- Job: give a flat, earthed mounting face for the mains terminals on the round boiler of a vacuum pump.
- Boiler shell: stainless steel, 88.9 mm outside. From 38 mm above its lower edge it is the vacuum wall and may not be pierced.
- Mounting face: upright, 48.5 mm from the shell's axis. Places below are heights above the shell's lower edge, and left or right of centre seen from outside.
- Bought weld studs on the face: M5 at 78 (10 left), 36 and 22 (both 10.5 right); M4 earth at 74 (9 right).
- Two ceramic blocks each have a locating pip, 3 mm across and 1.2 mm long, at 39.5 and 25.5 (5.75 left).
- A lead bush at 12.7, 8 mm across, ends 46.3 mm from the axis. Its 0.3 mm clip, 15 mm across, is slipped on afterwards.
- The terminal cover's trough walls reach up to 16.5.
- Load: terminals, cover and any pull on the cord.
- 200 to 230 °C, in air. 400 a year.

A flat face has to stand on a round vacuum wall that can't be drilled, so the bracket is welded on. Stainless steel 304 welds to the shell, takes the studs and bears 230 °C. The weld also gives the earth stud a metal path to the boiler.

It is laser cut from 1.5 mm sheet and folded into a channel 34 mm wide, with 1.5 mm inside radii. The legs reach 6.8 mm back from the face. Their inner edges touch the shell, and the outer edges stand 0.6 mm off, which leaves a small groove for the weld.

The face runs from 17 to 83 mm, just above the cover's trough and past the top stud. Its lowest 13 mm has no legs and is 28 mm wide, the full width of the flat between the bends. Behind it, 0.7 mm remains past the end of the bush for slipping on the clip. The M5 stud at 22 needs the full width: its flange, 6.5 mm across, reaches 13.75 mm from centre, which is 0.25 mm inside the edge. On a face 27 mm wide it would hang 0.25 mm over.

Two 3.5 mm holes take the ceramic pips. At 1.2 mm long, these stay inside the sheet's thickness.

The part in OpenSCAD (millimetres):

```openscad
// Terminal bracket. x = 0 is the mounting face, with +x towards the shell's axis;
// z = 0 is the bracket's lower end, 17 mm above the shell's lower edge;
// +y is left of centre, seen from outside.

$fn = 96;
eps = 0.01;

THICK = 1.5;
SHELL_D = 88.9;
WEB_X = -48.5;
WEB_W = 34;
WEB_Z = 17;
WEB_H = 66;
TONGUE_W = 28;  // the full flat between the bends, to carry the low stud's flange
TONGUE_H = 13;
MID_STUD = [-10.5, 36];
LOW_STUD = [-10.5, 22];
LANES = [0.75, 10.75];
PIP_Y = (LANES[0] + LANES[1]) / 2;
PIP_RISE = 3.5;
PIP_HOLE = 3.5;
LEG = -WEB_X - sqrt(pow(SHELL_D / 2, 2) - pow(WEB_W / 2 - THICK, 2));
PIPS = [for (stud = [MID_STUD, LOW_STUD]) [PIP_Y, stud[1] + PIP_RISE]];

// Section of bent sheet: a web with two legs towards +x.
module strip(leg, width, t, radius) {
    module core()
        translate([radius + t, -width / 2 + radius + t])
            square([leg, width - 2 * (radius + t)]);

    intersection() {
        difference() {
            offset(r = radius + t) core();
            offset(r = radius) core();
        }
        translate([0, -width / 2]) square([leg, width]);
    }
}

module disc(d, z0, z1) {
    translate([0, 0, z0]) cylinder(d = d, h = z1 - z0);
}

difference() {
    union() {
        translate([0, 0, TONGUE_H])
            linear_extrude(WEB_H - TONGUE_H)
                strip(LEG, WEB_W, THICK, THICK);
        translate([0, -TONGUE_W / 2, 0])
            cube([THICK, TONGUE_W, TONGUE_H + eps]);
    }
    rotate([90, 0, 90])
        for (pip = PIPS)
            translate([pip[0], pip[1] - WEB_Z, 0])
                disc(PIP_HOLE, -eps, THICK + eps);
}
```
